The lower half of a folding quadcopter carries its electronics and four swinging arms. Datum: ground under the centre, front −y, mm.

- Lid: rim z 13.3, 35.2 square, waisted to x ±16.1; tabs x ±7.5; posts on the arm axes, for 1.4 screws, end at z 15.2.
- Arms: vertical axes x, y ±18.5; swing 90° anticlockwise from the diagonal (0°); underside z 9.6; bore radius 3.8, from z 11.2 up 1.8; flange radius 5.4, ending at 152°; cam radius 5.65, notched at −45° and −135°. Guide, stop and latch each.
- Board: z 11 to 11.8, fixed at (±13.2, ±9.3).
- Cell: 20x27x6 at x −0.6.
- Switch lever: (12.6, 0), 2 travel, to z 1.5.
- Rim: front lens radius 2.2; on −x, charging socket 4.25x3.4 and lamp, y −4.4.
- Tail lamps: (±8.6, 15).
- Leads: two of 0.5 from each arm, inward along the diagonal at z 15.5, to be held while the lid closes; four of 1.1 from the cell's rear.
- Load: 10 N, 17.5 from an axis or on the rim.
- 200,000 a year, indoors and gardens.

Pivots, stops, latches and mounts all belong to this piece, so it is injection moulded in ABS, with 0.9 mm walls.

Each arm turns on a hollow pin of 1.7 mm radius, 0.1 mm free a side, backed up by a spigot of 3.6 mm radius. The lid's screw passes through the pin. One lug stops the flange's end when the arm is open and the arm's side when it is folded.

The latch is a curved collar with a nose near its free end, 1.25 mm thick and about 11 mm long. Lifted 0.6 mm by the cam, it strains 1.5 x 1.25 x 0.6 / 11² = 0.9 %. It is about 7.5 mm deep at the root, to resist a knock from above.

The board stands on two screw posts and two pegs. Four walls hold the cell, with 0.3 mm of room a side. Openings for lens, socket and lamp run out at the rim, so the mould needs no slides.

The model, in CadQuery:

```python
"""Lower shell."""

import math
import cadquery as cq

PIVOT = 18.5  # x and y of the fold axes
REACH = 17.5  # fold axis to rotor axis
FOLD = 90  # an arm swings in anticlockwise, from the diagonal
CORNERS = {"rear left": 45, "rear right": 135, "front right": 225, "front left": 315}  # heading of each open arm
PIVOT_R = PIVOT * math.sqrt(2)
DRAFT = 1
WALL = 0.9  # shells
PLAY = 0.1  # a side, between mouldings
LEAD_IN = 0.3
CORNER_R = 0.4  # inside corners
HALF = 17.6  # half the side of the body
WAIST = 16.1  # left and right are drawn in to a V
WAIST_END = 9.7  # where that V begins
BELLY = 1.5  # height of the underside
KNEE = 5.5  # the sides turn in below this height
KNEE_INSET, BELLY_INSET = 0.3, 2.4
SEAM = 13.3  # height at which the shells meet
FLOOR = BELLY + WALL
BROW_FRONT = 15.9
SEAT = 9.55  # the face that the hub stands on
SEAT_R = 5.5
TUBE_R, TUBE_Z = 3.9, 4.5  # the tube under the seat, which both side walls run into
SPIGOT_R, SPIGOT_TOP = 3.6, 11  # backs up the pin in a knock
PIN_R, PIN_TOP = 1.7, 15.2  # the hollow pin that the arm turns on; a screw through it draws a post of the lid down on its end
HEAD_SEAT = SPIGOT_TOP - WALL
HUB_R = 4.65
BULKHEAD_R = 6.9
FORK_GAP, FORK_W, FORK_TOP = 1.2, 1, 16.1  # on the bulkhead; holds the leads in the lid's opening while it closes
STOP_R, STOP_END = 4.75, 152  # one lug stops the beam when folded and the flange's end when open
LUG_R, LUG_ARC = 5.9, (112, 148)  # the lug's back
COLLAR_OUT, COLLAR_ARC = 7.05, (-150, -36)
COLLAR_IN, COLLAR_Z, COLLAR_TAPER, COLLAR_FILLET = 5.8, 5.6, 16, 0.5  # its lower edge rises from the root
SLOT_R, SEAT_FLAT, COLLAR_FACING = 4.75, 3.95, -78  # the seat is cut back beside the collar, to a flat that faces it
NOSE_ANGLE, NOSE_AT, NOSE_R, NOSE_TOP = -45, 5.5, 0.55, 12.6
PILOT_D, CLEAR_D, POST_R = 1.1, 1.5, 1.5
MOUNT_X, MOUNT_Y = 13.2, 9.3  # the board stands on two screw posts and two pegs
SCREWS, PEGS = [(-MOUNT_X, MOUNT_Y), (MOUNT_X, -MOUNT_Y)], [(MOUNT_X, MOUNT_Y), (-MOUNT_X, -MOUNT_Y)]
PEG_D, PEG_POST_R = 1.1, 0.9
CELL_W = 20
CELL_L = 27
CELL_X, CELL_ROOM = -0.6, 0.3  # off centre, to leave a wall between it and the switch
POCKET_TOP, POCKET_HALF, POCKET_RIB, POCKET_REAR = 8.4, 6, 3.5, (3.7, 6.2)  # four flat walls take the cell in a crash; its leads pass through the rear one
VENT_X, VENT_L, VENT_W, VENT_PITCH, VENTS = 7, 4.6, 1.3, 3, 5
TAIL_X, TAIL_Y, TAIL_L = 8.6, 15, 3.4  # slots under the tail lights
BAY_HALF, BAY_Z, BAY_SLOPE = 6, 4.3, 25  # finger recess round the switch lever
BAY_X = CELL_X + CELL_W / 2 + CELL_ROOM + WALL
BOARD_Z, BOARD_T = 11, 0.8
BOARD_TOP = BOARD_Z + BOARD_T
SWITCH_X = 12.6
LEVER_X = 2
LEVER_Y = 1.5
SWITCH_TRAVEL = 2
CHARGE_MOUTH, CHARGE_ROOM = 16.6, 0.25
CHARGE_W = 4.25
CHARGE_H = 3.4
CHARGE_PIN_BACK = 4.45
CHARGE_X = CHARGE_PIN_BACK - CHARGE_MOUTH
LAMP_Y, LAMP_W = -4.4, 1.6  # window of the charge lamp, under the seam
LENS_R = 2.2
BEAM_ROOT, BEAM_TIP = 2.2, 4  # half widths at the fold axis and at the rotor axis
SHELL_TURN = -COLLAR_FACING - CORNERS["rear left"]  # from the body's axes to the lower shell's own


def lean(height):
    return height * math.tan(math.radians(DRAFT))


def polar(radius, angle):
    return radius * math.cos(math.radians(angle)), radius * math.sin(math.radians(angle))


PIVOTS = [cq.Location((*polar(PIVOT_R, heading), 0), (0, 0, 1), heading) for heading in CORNERS.values()]


def corners(solid):
    """A solid repeated at the four fold axes, each with x along its open arm."""
    return cq.Workplane().newObject([solid.val().moved(pivot) for pivot in PIVOTS])


def spun(solid, angle):
    """A solid turned about z."""
    return solid.rotate((0, 0, 0), (0, 0, 1), angle)


def turned(profile, start=0, end=360):
    """A profile of (radius, z) revolved about z between two angles."""
    ring = cq.Workplane("XZ").polyline(profile).close().revolve(end - start, (0, 0), (0, 1))
    return spun(ring, start) if start else ring


def post(radius, z0, z1, slope=-1):
    """A round post with its radius at z0; drafted narrower toward z1, or wider with slope = 1."""
    return turned([(0, z0), (radius, z0), (radius + slope * lean(abs(z1 - z0)), z1), (0, z1)])


def shrunk(outline, inset):
    """An anticlockwise outline with its sides moved in and its corners kept sharp."""
    points = []
    for i, (x, y) in enumerate(outline):
        (xa, ya), (xb, yb) = outline[i - 1], outline[(i + 1) % len(outline)]
        before, after = math.hypot(x - xa, y - ya), math.hypot(xb - x, yb - y)
        n1, n2 = ((ya - y) / before, (x - xa) / before), ((y - yb) / after, (xb - x) / after)
        scale = inset / (1 + n1[0] * n2[0] + n1[1] * n2[1])
        points.append((x + scale * (n1[0] + n2[0]), y + scale * (n1[1] + n2[1])))
    return points


def prism(outline, z0, z1, taper=DRAFT, inset=0):
    """An outline at z0, less an inset, extruded and drafted narrower toward z1."""
    far_inset = inset + abs(z1 - z0) * math.tan(math.radians(taper))
    near = [cq.Vector(x, y, z0) for x, y in shrunk(outline, inset)]
    far = [cq.Vector(x, y, z1) for x, y in shrunk(outline, far_inset)]
    sides = [[near[i - 1], near[i], far[i], far[i - 1]] for i in range(len(outline))]
    faces = [cq.Face.makeFromWires(cq.Wire.makePolygon(points, close=True)) for points in [near, far] + sides]
    return cq.Workplane(obj=cq.Solid.makeSolid(cq.Shell.makeShell(faces)))


def block(x0, x1, y0, y1, z0, z1, taper=DRAFT):
    (left, right), (front, rear) = sorted((x0, x1)), sorted((y0, y1))
    return prism([(left, front), (right, front), (right, rear), (left, rear)], z0, z1, taper)


def rounded(solid):
    """The edges round its lowest face, filleted."""
    return solid.faces("<Z").edges().fillet(CORNER_R)


def hull(levels):
    """The body's waisted square, band on band through (z, inset)."""
    side = [(HALF, -HALF), (HALF, -WAIST_END), (WAIST, 0), (HALF, WAIST_END), (HALF, HALF)]
    solid = cq.Workplane()
    for (z0, inset0), (z1, inset1) in zip(levels, levels[1:]):
        solid = solid.union(prism(side + [(-x, -y) for x, y in side], z0, z1, math.degrees(math.atan2(inset1 - inset0, z1 - z0)), inset0))
    return solid


def lens_way():
    return cq.Workplane("XZ", origin=(0, -(BROW_FRONT - 2 * WALL), SEAM)).circle(LENS_R + PLAY).extrude(2 * LENS_R)


def socket_way():
    return block(-HALF - 1, CHARGE_X + 1, -CHARGE_W / 2 - CHARGE_ROOM, CHARGE_W / 2 + CHARGE_ROOM, BOARD_TOP - CHARGE_ROOM, BOARD_TOP + CHARGE_H + CHARGE_ROOM, taper=0)


def screw_post(end, root):
    """A post for a tapping screw, cored to its flared root, with a lead-in inside and out."""
    pilot, step, root_r = PILOT_D / 2, math.copysign(LEAD_IN, root - end), POST_R + lean(abs(root - end))
    return turned([(pilot + LEAD_IN / 2, end), (POST_R - PLAY, end), (POST_R, end + step), (root_r, root - 2 * step), (root_r + 2 * LEAD_IN, root), (pilot, root), (pilot, end + step)])


def beam(inset, z0, z1, taper=DRAFT):
    """An arm's tapering beam between the two axes, drafted narrower from z0 to z1."""
    root, tip = BEAM_ROOT - inset, BEAM_TIP - inset
    return prism([(0, -root), (REACH, -tip), (REACH, tip), (0, root)], z0, z1, taper)


def peg_post():
    top = BOARD_TOP + LEAD_IN
    return turned([(0, FLOOR), (PEG_POST_R + lean(BOARD_Z - FLOOR), FLOOR), (PEG_POST_R, BOARD_Z), (PEG_D / 2, BOARD_Z), (PEG_D / 2, BOARD_TOP), (PEG_D / 2 - LEAD_IN, top), (0, top)])


def bay(more=0):
    """The finger recess with its sloping ends, or the outside of its walls."""
    slope = math.radians(BAY_SLOPE)
    half = [(BAY_HALF + more / math.cos(slope) - (z - BELLY) * math.tan(slope), z) for z in (0, BAY_Z + more)]
    recess = cq.Workplane("YZ").polyline(half + [(-y, z) for y, z in half[::-1]]).close().extrude(HALF)
    return recess.intersect(block(BAY_X - more / 2, HALF + 1, -HALF, HALF, 0, SEAM))


def pocket_wall(face, y0, y1, ribs):
    """A wall of the cell's pocket, its inner face at that x, with no sharp edge, and tied to the body's side by ribs."""
    wall = (
        cq.Workplane(origin=(face + WALL / 2, (y0 + y1) / 2, BELLY))
        .slot2D(abs(y1 - y0), WALL, 90)
        .extrude(POCKET_TOP - BELLY, taper=DRAFT / 2)
        .faces(">Z").edges().fillet(LEAD_IN)
    )
    for y in ribs:
        wall = wall.union(block(face + WALL / 2, HALF, y - WALL / 2, y + WALL / 2, BELLY, POCKET_TOP - 1, DRAFT / 2))
    return wall


def tub_room():
    """The room in the lower shell, less the corner tubes and bulkheads, posts, cell pocket and switch bay that stand in it."""
    side, end, (near, far) = CELL_W / 2 + CELL_ROOM, CELL_L / 2 + CELL_ROOM, POCKET_REAR
    room = rounded(hull([(FLOOR, BELLY_INSET + 0.6 * WALL), (KNEE + WALL / 3, KNEE_INSET + WALL), (SEAM, WALL)]))
    room = room.cut(corners(post(TUBE_R, SEAT, BELLY, slope=1)))
    # a bulkhead across the corner continues the collar, and ties the ends of both walls
    inner = COLLAR_IN - PLAY
    room = room.cut(corners(turned([(inner - 0.6 * lean(SEAT - BELLY), BELLY), (BULKHEAD_R + 0.6 * lean(SEAM - BELLY), BELLY), (BULKHEAD_R, SEAM), (inner, SEAM), (inner, SEAT)], 135, 225)))
    for x, y in SCREWS + PEGS:
        # a rib ties each post to the side wall
        rib = block(PILOT_D / 2 + PLAY, HALF - MOUNT_X, -WALL / 2, WALL / 2, BOARD_Z - LEAD_IN - PLAY, BELLY, -DRAFT)
        room = room.cut(spun(rib, 0 if x > 0 else 180).translate((x, y, 0)))
        mount = screw_post(BOARD_Z, FLOOR) if (x, y) in SCREWS else peg_post()
        room = room.cut(spun(mount, 0 if x > 0 else 180).translate((x, y, 0)))
    room = room.cut(bay(WALL))
    for face, ribs, angle in [(side, [], 0), (side, [-POCKET_RIB, POCKET_RIB], 180), (end, [-POCKET_RIB, POCKET_RIB], -90)]:
        room = room.cut(spun(pocket_wall(face, -POCKET_HALF, POCKET_HALF, ribs), angle).translate((CELL_X, 0, 0)))
    for way in (1, -1):
        room = room.cut(spun(pocket_wall(end, way * near, way * far, [way * (near + far) / 2]), 90))
    return room


def hub_room():
    """The room over the seat with its lead-in, less the lug that stops the arm both ways."""
    top, mouth = SEAM + 1, COLLAR_IN + lean(SEAM - SEAT)
    lug = (
        turned([(STOP_R, SEAT), (COLLAR_OUT, SEAT), (COLLAR_OUT, SEAM), (STOP_R + lean(SEAM - SEAT), SEAM)], FOLD, STOP_END)
        .cut(spun(beam(0, SEAT, top, -DRAFT), FOLD))
        .faces(">Z").edges().chamfer(LEAD_IN)
    )
    room = rounded(turned([(0, SEAT), (COLLAR_IN, SEAT), (mouth, SEAM - LEAD_IN), (mouth + LEAD_IN / 2, SEAM), (mouth + LEAD_IN / 2, top), (0, top)]))
    room = room.union(turned([(HUB_R, SEAT), (LUG_R + LEAD_IN, SEAT), (LUG_R + 2 * LEAD_IN, top), (HUB_R, top)], COLLAR_ARC[1] + 4, LUG_ARC[0] + 15))
    return room.cut(lug)


def corner_tube():
    """The tube with the seat on it, cut back beside the collar; what stands over the seat leaves the lug."""
    under, haunch = SEAT - WALL, SEAT - 2 * WALL
    tube = turned([(TUBE_R - WALL / 2, haunch - WALL / 2), (LUG_R - lean(SEAM - under), under), (LUG_R, SEAM), (TUBE_R - WALL / 2, SEAM)], *LUG_ARC)
    tube = tube.union(turned([(0, TUBE_Z), (TUBE_R - lean(haunch - TUBE_Z), TUBE_Z), (TUBE_R, haunch), (SEAT_R - lean(WALL), under), (SEAT_R + lean(SEAM - SEAT), SEAM), (0, SEAM)]))
    tube = tube.cut(turned([(SLOT_R - lean(SEAT), 0), (COLLAR_OUT, 0), (COLLAR_OUT, SEAM), (SLOT_R + lean(SEAM - SEAT), SEAM)], COLLAR_ARC[0] - 10, COLLAR_ARC[1] + 8))
    return tube.cut(spun(block(SEAT_FLAT + lean(SEAM - SEAT) / 2, COLLAR_OUT, -SLOT_R, SLOT_R, SEAM, 0, -DRAFT / 2), COLLAR_FACING))


def collar():
    """The detent's spring: deep, so that it bears a knock, and thin, so that it bends with little strain."""
    inner, outer = COLLAR_IN + lean(SEAT - COLLAR_Z) / 2, COLLAR_OUT - lean(SEAM - COLLAR_Z) / 2
    spring = turned([(inner, COLLAR_Z), (outer, COLLAR_Z), (COLLAR_OUT, SEAM), (COLLAR_IN, SEAM), (COLLAR_IN, SEAT)], COLLAR_ARC[0], COLLAR_ARC[1] + 5)
    spring = spring.cut(spun(block(0, 2 * COLLAR_OUT, 0, 2, SEAM, 0, -DRAFT), COLLAR_ARC[1]))
    run, rise = polar(1, COLLAR_TAPER)
    lower_edge = cq.Plane((polar(COLLAR_OUT, COLLAR_ARC[0])[0], 0, COLLAR_Z), (run, 0, rise), (-rise, 0, run))
    return spring.intersect(cq.Workplane(lower_edge).rect(6 * COLLAR_OUT, 6 * COLLAR_OUT).extrude(3 * COLLAR_OUT))


def corner_fittings():
    """The spigot with the pin on it, the collar's nose, and the fork for the leads."""
    pin_r = PIN_R - lean(PIN_TOP - SPIGOT_TOP) / 2
    nose = (
        cq.Workplane(origin=(NOSE_AT + NOSE_R / 2, 0, SEAT))
        .slot2D(3 * NOSE_R, 2 * NOSE_R)
        .extrude(NOSE_TOP - SEAT)
        .faces(">Z").edges().chamfer(CORNER_R)
    )
    fork = cq.Workplane()
    for way in (1, -1):
        fork = fork.union(block(-2 * BULKHEAD_R, 0, way * FORK_GAP / 2, way * (FORK_GAP / 2 + FORK_W), SEAM - LEAD_IN, FORK_TOP, DRAFT / 2))
    inner, thin = COLLAR_IN + PLAY, lean(FORK_TOP - SEAM) / 2
    fork = fork.intersect(turned([(inner, SEAM - LEAD_IN), (BULKHEAD_R, SEAM - LEAD_IN), (BULKHEAD_R, SEAM), (BULKHEAD_R - thin, FORK_TOP), (inner + thin, FORK_TOP)], 135, 225))
    fittings = turned([(0, SEAT), (SPIGOT_R, SEAT), (SPIGOT_R - lean(SPIGOT_TOP - SEAT), SPIGOT_TOP - LEAD_IN), (SPIGOT_R - LEAD_IN, SPIGOT_TOP), (PIN_R + LEAD_IN, SPIGOT_TOP),
                       (PIN_R, SPIGOT_TOP + LEAD_IN), (pin_r, PIN_TOP - LEAD_IN), (pin_r - 2 * PLAY, PIN_TOP), (0, PIN_TOP)])
    return fittings.union(spun(nose, NOSE_ANGLE)).union(fork)


def lamp_way():
    return block(-HALF - 1, -WAIST + 2 * WALL, LAMP_Y - LAMP_W / 2, LAMP_Y + LAMP_W / 2, BOARD_TOP, SEAM + 1, -DRAFT)


def at_collar_root(edge):
    """An upright edge between a collar and the side wall."""
    centre = edge.Center()
    heading = min(CORNERS.values(), key=lambda angle: math.dist(polar(PIVOT_R, angle), (centre.x, centre.y)))
    pivot_x, pivot_y = polar(PIVOT_R, heading)
    x, y = centre.x - pivot_x, centre.y - pivot_y
    angle = (math.degrees(math.atan2(y, x)) - heading + 180) % 360 - 180
    on_collar = centre.z > COLLAR_Z and COLLAR_IN - PLAY < math.hypot(x, y) < COLLAR_OUT + PLAY
    return on_collar and edge.BoundingBox().zlen > 2 * WALL and COLLAR_ARC[0] + 3 < angle < COLLAR_ARC[0] + 15


def make_lower_shell():
    """Turned 33° anticlockwise about z from the datum's axes, so that its own x and y lie square to the seats' flats."""
    bore_r = TUBE_R - WALL - PLAY
    shell = rounded(hull([(BELLY, BELLY_INSET), (KNEE, KNEE_INSET), (SEAM, 0)]))
    shell = shell.union(corners(collar()))
    shell = shell.edges().filter(at_collar_root).fillet(COLLAR_FILLET)
    shell = shell.union(corners(corner_tube()))
    shell = shell.cut(tub_room())
    shell = shell.cut(corners(hub_room()))
    shell = shell.union(corners(corner_fittings()))
    # the tube is cored from below, and takes the screw
    core = turned([(0, 0), (bore_r + lean(TUBE_Z), 0), (bore_r - lean(SEAT - WALL - TUBE_Z), SEAT - WALL), (bore_r - WALL, HEAD_SEAT), (CLEAR_D / 2, HEAD_SEAT),
                   (CLEAR_D / 2 + 0.6 * lean(PIN_TOP - HEAD_SEAT), PIN_TOP), (0, PIN_TOP)])
    shell = shell.cut(corners(core))
    shell = shell.cut(bay())
    vents = cq.Workplane(origin=(CELL_X, 0, 0)).rarray(2 * VENT_X, VENT_PITCH, 2, VENTS).slot2D(VENT_L, VENT_W).extrude(KNEE)
    tails = cq.Workplane().pushPoints([(TAIL_X, TAIL_Y), (-TAIL_X, TAIL_Y)]).slot2D(TAIL_L, VENT_W).extrude(KNEE)
    lever = (
        cq.Workplane(origin=(SWITCH_X, 0, 0))
        .rect(LEVER_Y + 0.7, LEVER_X + SWITCH_TRAVEL + 1)
        .extrude(KNEE)
        .edges("|Z").fillet(LEAD_IN)
    )
    shell = shell.cut(vents).cut(tails).cut(lever)
    shell = shell.cut(lens_way()).cut(socket_way()).cut(lamp_way())
    return spun(shell, SHELL_TURN)


result = make_lower_shell()
```
